Needed: the second wheel of a small servo's gear train. It turns round a fixed hood that covers the motor's pinion. Heights are from the top face of the wheel below.
- Hood: 7.3 mm across, top at 4.0 mm, on this wheel's axis.
- Driving pinion: 12 teeth, module 0.3, 20°, shift +0.4, teeth thinned by 0.015 mm; 9.0 mm away, teeth from 0 to 2.0 mm. Ratio 4:1, backlash 0.06 mm.
- The next pinion, steel, is pressed in from above by a toothed stub, 4.56 mm across and 1.5 mm long, whose lower end sits at 4.05 mm. It runs on the pin and carries this wheel.
- Neighbours: a 5.84 mm pinion, 9.0 mm away, from 2.05 mm up; a large wheel overhead at 5.95 mm.
- Load: 0.08 N·m at stall, 860 rpm, greased.
- 100,000 a year.

The teeth must run low, beside the hood, while the next pinion sits above it. That makes the wheel a hat: a toothed brim, a hollow hub over the hood and a roof that grips the pinion. It is turned from C360 bar, hollowed from below and hobbed on the brim.

The brim has 48 teeth with a shift of -0.4, so the centres stay at 9.0 mm. It is 1.3 mm wide. The tooth force is 0.08 / 0.0072 = 11 N, about 110 MPa at the root, which brass stands.

The hub's bore of 7.8 mm clears the hood by 0.25 mm all round. Its outside of 9.6 mm leaves a 0.9 mm wall and stays 1.3 mm from the neighbouring pinion. The roof is 1.5 mm thick, the full length of the stub, and its 4.5 mm bore is 0.06 mm tight, so the stub's teeth bite in.

The model, in build123d:

```python
"""Wheel 2.

Z = 0 is the underside of the brim, 0.35 mm above the top face of the wheel below.
WHEEL_2_Z and PINION_2_Z are heights from the bottom of the servo's case, where that top face lies at 25.4.
"""

import math
from typing import NamedTuple
from build123d import *

class Teeth(NamedTuple):
    """An involute toothing."""
    module: float
    count: int
    shift: float
    thinning: float  # taken off each tooth for backlash
    pressure: float = 20

    @property
    def pitch_r(self):
        return self.module * self.count / 2

    @property
    def tip_r(self):
        return self.pitch_r + self.module * (1 + self.shift)

    @property
    def root_r(self):
        return self.pitch_r - self.module * (1.25 - self.shift)


WHEEL_1 = Teeth(0.3, 48, -0.4, 0.045)
WHEEL_2 = WHEEL_1
WHEEL_2_Z, WHEEL_2_W = 25.75, 1.3
PINION_2_Z = 29.45
HUB_D, HUB_BORE, HUB_ROOF = 9.6, 7.8, 1.5  # the hollow hub of wheel 2
STUB_2 = 4.5
BREAK = 0.1
HUB_TOP = PINION_2_Z + HUB_ROOF


def level(z):
    return Plane.XY.offset(z)


def tooth_gaps(teeth, z):
    """All gaps of a toothing at height z, a tooth on +X."""
    pressure = math.radians(teeth.pressure)
    base_r = teeth.pitch_r * math.cos(pressure)
    involute = lambda angle: math.tan(angle) - angle
    thickness = teeth.module * (math.pi / 2 + 2 * teeth.shift * math.tan(pressure)) - teeth.thinning

    def flank(r, side):
        half_tooth = thickness / (2 * teeth.pitch_r) + involute(pressure) - involute(math.acos(min(base_r / r, 1)))
        half_gap = math.pi / teeth.count - half_tooth
        return r * math.cos(half_gap), side * r * math.sin(half_gap)

    low, high = teeth.root_r + 0.15 * teeth.module, teeth.tip_r + 0.15 * teeth.module
    radii = [low + (high - low) * k / 4 for k in range(5)]
    with BuildSketch() as gap:
        with BuildLine():
            for side in (-1, 1):
                Spline([flank(r, side) for r in radii])
            ThreePointArc(flank(low, -1), (teeth.root_r, 0), flank(low, 1))
            ThreePointArc(flank(high, -1), (high + teeth.module / 2, 0), flank(high, 1))
        make_face()
    with BuildSketch(level(z)) as gaps:
        with PolarLocations(0, teeth.count, 180 / teeth.count):
            add(gap.sketch)
    return gaps.sketch


def half_section(*points):
    """A turned outline as (radius, height) points, ready to revolve about Z."""
    with BuildSketch(Plane.XZ) as section:
        Polygon(*points, align=None)
    return section.sketch


r, hub, height, roof = WHEEL_2.tip_r, HUB_D / 2, HUB_TOP - WHEEL_2_Z, PINION_2_Z - WHEEL_2_Z
with BuildPart() as wheel:
    revolve(half_section((r - BREAK, 0), (r, BREAK), (r, WHEEL_2_W - BREAK), (r - BREAK, WHEEL_2_W), (hub, WHEEL_2_W), (hub, height - 0.3), (hub - 0.3, height),
                         (STUB_2 / 2 + BREAK, height), (STUB_2 / 2, height - BREAK), (STUB_2 / 2, roof), (HUB_BORE / 2, roof), (HUB_BORE / 2, 0.2), (HUB_BORE / 2 + 0.2, 0)), Axis.Z)
    extrude(tooth_gaps(WHEEL_2, 0), WHEEL_2_W, mode=Mode.SUBTRACT)

result = wheel.part
```
